- Lid of a hanging control box on a press cell; two a year, indoors.
- The box's walls, bent from 2 mm steel sheet, are 460 wide and 260 deep outside, with upright corners of 4 mm outer radius. The lid is welded on top of them, flush all round.
- A signal light stands on it: 0.9 kg, 505 tall, with a base 90 across and a 22 mm threaded neck. A 30 mm nut holds it from inside.
- That nut can only be reached through the front door's opening, which runs from 60 to 425 from the left wall.
- Coated together with the box.

Walls and lid are welded along one seam, so they should be alike: 2 mm DC01 sheet, which welds and coats well. The outline is 460 x 260 with 4 mm corners, following the walls exactly, so the seam can be ground flush.

The only free choice is where the light stands. I put it 380 from the left and in the middle of the depth. There the nut is inside the door's opening, within easy reach. The 90 mm base keeps 35 mm from the right edge, clear of the weld.

The hole is 22.3 mm, the usual size for a 22 mm neck. The wide base on top spreads a knock over the sheet, so no stiffener is added. Outline and hole are laser-cut together, and the lid needs no bending.

CAD program (build123d, mm):

```python
"""Pendant roof."""

from build123d import *

SHEET_T = 2
SHEET_R = 2
PENDANT = (460, 260, 465)
BUTTON_HOLE = 22.3
LIGHT_AT = (380, 130)
Z = Vector(0, 0, 1)
RISING = (Align.CENTER, Align.CENTER, Align.MIN)
CUT = Mode.SUBTRACT


def seat(origin, z_dir=Z, x_dir=None):
    return Plane(origin=origin, x_dir=x_dir, z_dir=z_dir).location


def studs(points, way, d, length, mode=Mode.ADD):
    """Round bosses that rise from the points along way."""
    with Locations(*[seat(p, way) for p in points]):
        Cylinder(d / 2, length, align=RISING, mode=mode)


def pierced(points, way, d, depth):
    """Plain holes that sink from the points, in a face that looks along way."""
    studs(points, -Vector(way), d, depth, CUT)


def card(width, height, radius, at=(0, 0), plane=Plane.XY):
    with BuildSketch(plane) as sketch:
        with Locations(at):
            RectangleRounded(width, height, radius)
    return sketch.sketch


def pendant_end():
    extrude(card(*PENDANT[:2], SHEET_R + SHEET_T, (PENDANT[0] / 2, PENDANT[1] / 2)), SHEET_T)


with BuildPart() as roof:
    pendant_end()
    pierced([LIGHT_AT], -Z, BUTTON_HOLE, SHEET_T)

result = roof.part
```
